Fixed to the top of a grapnel's shank, this piece clamps three claws open and, lowered again after folding, keeps them shut. The shank's end is threaded M10 × 1.5, stands 8 mm above the clamping face and has a 3.3 mm cross hole, 3.5 mm above that face and, seen from above, 60 degrees anticlockwise from the plane of the eye at the shank's lower end. It is hardened and mustn't be heated. The open claws offer three level pads, 5 mm wide, from 7.6 to 13.9 mm off the axis. When the claws are folded, their inner flanks stand round the cap: they lie 15.6 mm from the axis at the level of the clamping face and lean outward at about 45 degrees, and the rim should just fit between them. The rope puts up to 2.9 kN through the cap, and turning by hand 4 N m, which must never shift it on the shank. Salt water, bare hands; 20,000 a year.

A plain disc does both jobs, so I turn it from 304 bar. It is 32 mm across with 0.4 mm chamfers: 15.6 mm radius at the face and 16 mm just above, which follows the folded claws' flanks. The flat face covers the pads out to 14 mm. Face and thread are cut in one chucking, so that the face stays square to the screw and presses evenly on all three pads.

At 7 mm thick it engages 7 mm of thread and leaves the shank's tip 1 mm proud. Welding would soften the hardened shank, and friction alone could let the cap turn, so a 3 × 24 mm spring pin crosses both. In the shank's 3.3 mm hole the pin alone would let the cap rock about 1.7 degrees each way, so the cap is screwed on with thread locker, on a degreased thread, to take up this play. The 3 mm hole lies at mid-height, with 2 mm of metal above and below. It is drilled from both sides once the cap is screwed on, in line with the shank's hole. The pin's ends stay about 4 mm inside the rim, away from hands.

The model, in CadQuery:

```python
"""Cap. The clamping face is at z = 0."""

import cadquery as cq

BREAK = 0.4  # chamfer on turned edges
SHANK_D = 10
CAP_D, CAP_H = 32, 7
PIN_D = 3
PIN_TURN = 60

pin_hole = (
    cq.Workplane("YZ", origin=(0, 0, CAP_H / 2))
    .circle(PIN_D / 2)
    .extrude(CAP_D, both=True)
    .rotate((0, 0, 0), (0, 0, 1), PIN_TURN)
)

cap = (
    cq.Workplane("XY")
    .circle(CAP_D / 2)
    .extrude(CAP_H)
    .edges("%CIRCLE")
    .chamfer(BREAK)
    .faces(">Z")
    .workplane()
    .hole(SHANK_D)
    .cut(pin_hole)
)

result = cap
```
